Inside an earthed steel channel, 71.9 mm wide with walls 37.2 high, a circuit board carries parts at 400 V, and this part must keep them from the floor and, between 44 and 140.4 mm behind the front face, from both walls. Measured from that face, the centre line and the floor's top: the floor is free from 30 to 183 mm; posts of 5.4 diameter stand at (±28.5, 36), (-2.3, 108), (-28.5, 134.5) and (±26, 179.5); the board and its parts reach 33 mm from the centre; a roof film lies at 37.7. A moving latch needs the right wall ahead of 40 mm, between 12 and 27 high, steel lugs through both walls at 56 and 89.5 mm, 33 to 34 high, reach in to 34.2, and screw tips at 146 mm, 33.6 high, reach in to 33.7. We build 200,000 a year.

One sheet folded into a channel leaves no seam between floor and walls, where three separate films would. I use flame-retardant polycarbonate film, 0.4 thick and self-adhesive, cut on a steel-rule die and folded hot.

It is 68 wide outside, so its sides stand between the board's parts at 33 and the lugs at 34.2. It runs from 30.5 to 182 mm.

The sides rise to 37.4, just under the roof film, but only from 40 to 141 mm. That covers the live length with 4 mm to spare in front and 0.6 behind. Elsewhere they are cut down to 10, which clears the latch ahead and the screw tips behind and still leaves a rim that stiffens the sheet.

Holes of 6.0 pass the posts. At the two rear posts a round hole would break through the rear edge, so there I cut open slots 6.4 wide. Corners in the cut-outs are rounded by 1, so that the film does not tear from them.

The part in OpenSCAD (millimetres):

```openscad
// Floor liner.

$fn = 96;

L = 185; W = 73.5; H = 40;  // CRPS
R = 0.8;  // inside bend radius
POST_D = 5.4;
POSTS = [[-28.5, 36], [28.5, 36], [-26, 179.5], [26, 179.5], [-28.5, 134.5], [-2.3, 108]];  // corners, then mid-span
LINER_T = 0.4;
LINER_W = 68;
FLOOR_LINER_Y = [30.5, 182];
FLAP_Y = [40, 141]; FLAP_H = 37.4; LINER_RIM = 10;  // the floor liner is folded up both walls
eps = 0.01;

// A rectangle between limits, with round corners.
module rounded_rect(x0, x1, y0, y1, r) {
    translate([x0 + r, y0 + r])
        offset(r)
            square([x1 - x0 - 2 * r, y1 - y0 - 2 * r]);
}

// A section between limits, with only its bottom corners round.
module trough(x, z0, z1, r) {
    hull() {
        for (side = [-1, 1])
            translate([side * (x - r), z0 + r])
                circle(r);
        translate([-x, z0 + r])
            square([2 * x, z1 - z0 - r]);
    }
}

module folded_sheet() {
    x = LINER_W / 2;
    translate([0, FLOOR_LINER_Y[1], 0])
        rotate([90, 0, 0])
            linear_extrude(FLOOR_LINER_Y[1] - FLOOR_LINER_Y[0])
                difference() {
                    trough(x, 0, FLAP_H, R + LINER_T);
                    trough(x - LINER_T, LINER_T, H, R);
                }
}

module liner() {
    difference() {
        folded_sheet();

        // room for the latch and the cover's screws
        for (y = [[0, FLAP_Y[0]], [FLAP_Y[1], L]])
            translate([-W, 0, 0])
                rotate([90, 0, 90])
                    linear_extrude(2 * W)
                        rounded_rect(y[0], y[1], LINER_RIM, H, 1);

        translate([0, 0, -eps])
            linear_extrude(LINER_T + 2 * eps) {
                for (i = [0, 1, 4, 5])
                    translate(POSTS[i])
                        circle(POST_D / 2 + 0.3);

                reach = POST_D / 2 + 0.5;
                for (i = [2, 3])  // open to the rear edge
                    rounded_rect(POSTS[i][0] - reach, POSTS[i][0] + reach,
                                 POSTS[i][1] - reach, L, 1);
            }
    }
}

liner();
```
